Two compression springs push up the drive arm of a rail robot. Both ends of each need a seat that keeps the spring from walking off. That makes 120 seats a year.

- Spring: 26 mm outside, 2.8 mm wire, 57 mm between its seats in normal running, about 340 N when shortest, at 42 mm.
- Lower support: a flat plate. Upper support: the arm's pad, only 22 mm wide, with rounded edges; it ends 5 mm past the axis of the outer spring. Each has an M4 thread on the spring's axis.
- The arm swings by 6.5°, so the ends don't stay parallel.
- An M8 screw runs parallel to the springs, 19 mm from each axis, in a slot 9 mm wide.

The part sits in damp, salty air and is fitted once.

One shape for both ends keeps the fitter from mixing them up. It is turned from 6061 bar in a single grip.

The flange is 27 mm across, so the whole coil lands on it, and it still clears the slot beside it by 1 mm. It is 3 mm thick because the arm's pad is narrower than the spring: there the flange itself carries the outer part of the coil. At the outer spring it also overhangs the pad's end by 8.5 mm. About 120 of the 340 N act there, 4.3 mm beyond the pad on average, and bend the flange, 25 mm wide at that line, with some 14 N/mm² even without the spigot's help; 6061-T6 bears over 200. A spigot of 19.8 mm enters the spring's 20.4 mm bore. It is 5 mm high, enough to hold the end when the arm tilts, and its chamfered edge lets the coil slide on. An M4 cap screw through the 4.5 mm bore holds the seat. Its head stands on the spigot, inside the spring, and with the spring at 42 mm the two heads are still 24 mm apart.

The model, in CadQuery:

```python
"""Spring seat."""

import cadquery as cq

SEAT_T = 3
SEAT_SPIGOT = 5
SPRING_D = 26
SPRING_WIRE = 2.8
CLEAR = {2: 2.4, 2.5: 2.9, 3: 3.4, 4: 4.5, 5: 5.5, 6: 6.6, 8: 9, 10: 11}
LEAD = 0.5  # a lead-in at each end

seat = (
    cq.Workplane("XY")
    .circle((SPRING_D + 1) / 2)
    .extrude(SEAT_T)
    .faces(">Z")
    .workplane()
    .circle((SPRING_D - 2 * SPRING_WIRE - 0.6) / 2)
    .extrude(SEAT_SPIGOT)
    .faces("<Z or >Z")
    .edges()
    .chamfer(LEAD)
    .faces(">Z")
    .workplane()
    .hole(CLEAR[4])
)

result = seat
```
